- Neutral terminal between a replaceable surge module and a fixed jumper in a 480Y/277 V panel. Changing the module must not disturb the jumper.
- Stands on two insulators, 56 mm apart, each 30 mm high on an earthed tray, with an M6 thread in its top. Their bolts have 14 mm washers.
- Datum: midway between the insulators, on their tops; y along their line.
- Two 10 mm² leads end in M5 ring lugs with palms 11 mm wide and 2 mm thick. The jumper leaves toward -x, the module's lead toward +x.
- Both are tightened from the front; nothing can be held behind.
- An earthed pillar, 8 mm across flats, stands at x 16, y -54. Wanted: 25.4 mm of air to earthed metal.
- It carries surges only, no steady load.
- Needed: 1,000 a year.

Two leads have to meet on one insulated piece, yet come off separately. A flat copper bar, 16 x 76 x 5 mm, gives each its own tapped M5 hole, between two clear holes for the insulators. It is sawn, drilled, tapped and tinned.

Tapping the bar means that no nut has to be held behind it. At 5 mm thick, an M5 thread of 0.8 mm pitch has six turns.

The M5 holes are 18 mm apart, so the 11 mm palms lie 7 mm from each other. They also clear the insulators' washers by 6.5 mm. The width of 16 mm just carries those 14 mm washers.

At an M5 hole the section is (16 - 5) x 5 = 55 mm², more than five times that of a lead.

The bar stands 30 mm above the tray, which meets the 25.4 mm. Its corner passes the pillar at only about 13 mm. That falls short by 12 mm. A shorter bar would not cure it, as the washer on the nearer insulator is itself only about 19 mm from the pillar.

So the pillar's designer is asked for an insulating sleeve: a PVC tube of 10 mm bore and 1 mm wall, which passes over the pillar's 9.2 mm corners. The pillar is 100 mm high and carries the disconnect switch. The sleeve is 99 mm long, so that the switch still seats on the pillar, and is slipped on before the switch. Air then reaches bare pillar only round the sleeve's ends, at least 30 mm down at the tray or 99 - 35 = 64 mm up under the switch. Both meet the 25.4 mm. The sleeved gap has still to be proved by test. The pillar still lacks this sleeve, and must get it before the bar is fitted: until then the 12 mm miss stands.

CAD program (OpenSCAD, mm):

```openscad
// Neutral link. The surge module's neutral terminal: a screw for its lead and one for the jumper, between two fixings. Origin: on its top face, 5 above the insulators' tops

$fn = 96;

clearance = 6.6;  // ISO 273 hole for the insulators' M6 bolts
neutral_link_w = 16;
neutral_link_l = 76;
neutral_link_t = 5;
neutral_link_fix = 56;
neutral_link_pitch = 18;
terminal_thread = 5;
eps = 0.01;

// Two holes along y, through the link
module hole_pair(pitch, d) {
    for (y = [-pitch / 2, pitch / 2])
        translate([0, y, -neutral_link_t - eps])
            cylinder(d = d, h = neutral_link_t + 2 * eps);
}

difference() {
    translate([-neutral_link_w / 2, -neutral_link_l / 2, -neutral_link_t])
        cube([neutral_link_w, neutral_link_l, neutral_link_t]);
    hole_pair(neutral_link_fix, clearance);
    hole_pair(neutral_link_pitch, terminal_thread);
}
```
